In a robot arm's levelling linkage, each of four ball joints is clamped to a boss by a 16 mm pin with 20 kN. This part goes between ball and boss. The ball is 21 mm wide, its flat end measures only 19.4 mm across, and its centre must stand 15 mm off the boss. The smallest boss has a flat face of 29.8 mm with a 16 mm bore that opens to 17 mm at its mouth, and is cast aluminium that yields at about 200 MPa. It lives indoors among dust, and 1,200 are needed a year.

The clamp force has to spread before it reaches the aluminium. With the ball straight on the boss, the ring of contact from 17 to 19.4 mm has 69 mm² and would see 290 MPa, so the casting would yield. A ring of 29 mm outside diameter, 28.4 at its bevelled edge, bears on 406 mm², which makes 49 MPa, and it still lies inside the boss.

The thickness follows from the ball's place: 15 less half of 21 is 4.5 mm. The bore is 16.1 mm, so it slips over the pin and leaves the centring to the boss.

Steel C45 takes the ball's narrow face on the other side. The ring is turned and cut off from bar in one go, with 0.3 mm bevels, and zinc plated against rust.

The model, in FreeCAD:

```python
"""Pin spacer."""

import FreeCAD as App
import Part
from FreeCAD import Vector

PIN_D = 16
SPACER = (29, 4.5)


def turn(profile):
    """Revolves corners (radius, height) about the z axis."""
    points = [Vector(r, 0, h) for r, h in profile]
    section = Part.Face(Part.makePolygon(points + points[:1]))
    return section.revolve(Vector(0, 0, 0), Vector(0, 0, 1), 360)


def ring_profile(outer, bore, length, c=0.3):
    outside = [(outer / 2 - c, 0), (outer / 2, c), (outer / 2, length - c), (outer / 2 - c, length)]
    inside = [(bore / 2 + c, length), (bore / 2, length - c), (bore / 2, 0)]
    return outside + inside


PIN_SPACER = ring_profile(SPACER[0], PIN_D + 0.1, SPACER[1])

result = turn(PIN_SPACER)
Part.show(result)
```
